A sliding carrier under a roller deck is an upright aluminium strip, 654 mm long, 26 mm high and 8 mm thick, on two ball bushes 600 mm apart; a lead screw pushes its middle square to its face with 123 N, which bends it and cocks the bushes on their shafts. The part wanted here stops that bending, and screws to the carrier's lower edge, where M4 threads lie at ±40, ±160 and ±270 mm from the middle. Only 10 mm are free below that edge, over a tray with cables, and 300 are needed a year.

Alone, the strip would bend 123 × 600³ / (48 × 69,000 × 1,109) = 7 mm at the middle. What it lacks is width in the direction of the push, and a flat plate under its edge adds just that.

The plate is 40 mm wide and 6 mm thick, laser-cut from aluminium 6061-T6. Its own 32,000 mm⁴ brings the sag down to about 0.25 mm and the tilt at the bushes to under 0.1°. Together the two pieces form an angle that needs no bending or welding, so both stay flat.

At 650 mm it runs under both bushes. The screws stand in a row 6.5 mm from one long edge, so nearly all the width lies to one side of the carrier.

Six countersunk M4 screws keep their heads level with the underside, which leaves 4 mm of the free height over the cables. The corners are rounded at 4 mm.

The part in OpenSCAD (millimetres):

```openscad
// Carrier stiffener, drawn upside down: its underside, with the countersinks, lies on z = 0 and faces up; its screws stand on y = 0.

$fn = 96;
eps = 0.01;

STIFFENER = [650, 40, 6];
STIFFENER_SCREWS_X = [-270, -160, -40, 40, 160, 270];
CLEAR_M4 = 4.5;

length = STIFFENER[0];
width = STIFFENER[1];
thickness = STIFFENER[2];
corner_r = 4;
sink_r = 4.5;

module rounded_rectangle(l, w, r) {
    offset(r = r)
        square([l - 2 * r, w - 2 * r], center = true);
}

// 90 degree countersink, open at z = 0
module countersunk_hole(r, sink_r, depth) {
    translate([0, 0, -depth - eps])
        cylinder(r = r, h = depth + 2 * eps);
    translate([0, 0, r - sink_r])
        cylinder(r1 = r, r2 = sink_r + eps, h = sink_r - r + eps);
}

difference() {
    translate([0, width / 2 - 6.5, -thickness])
        linear_extrude(height = thickness)
            rounded_rectangle(length, width, corner_r);
    for (x = STIFFENER_SCREWS_X)
        translate([x, 0, 0])
            countersunk_hole(CLEAR_M4 / 2, sink_r, thickness);
}
```
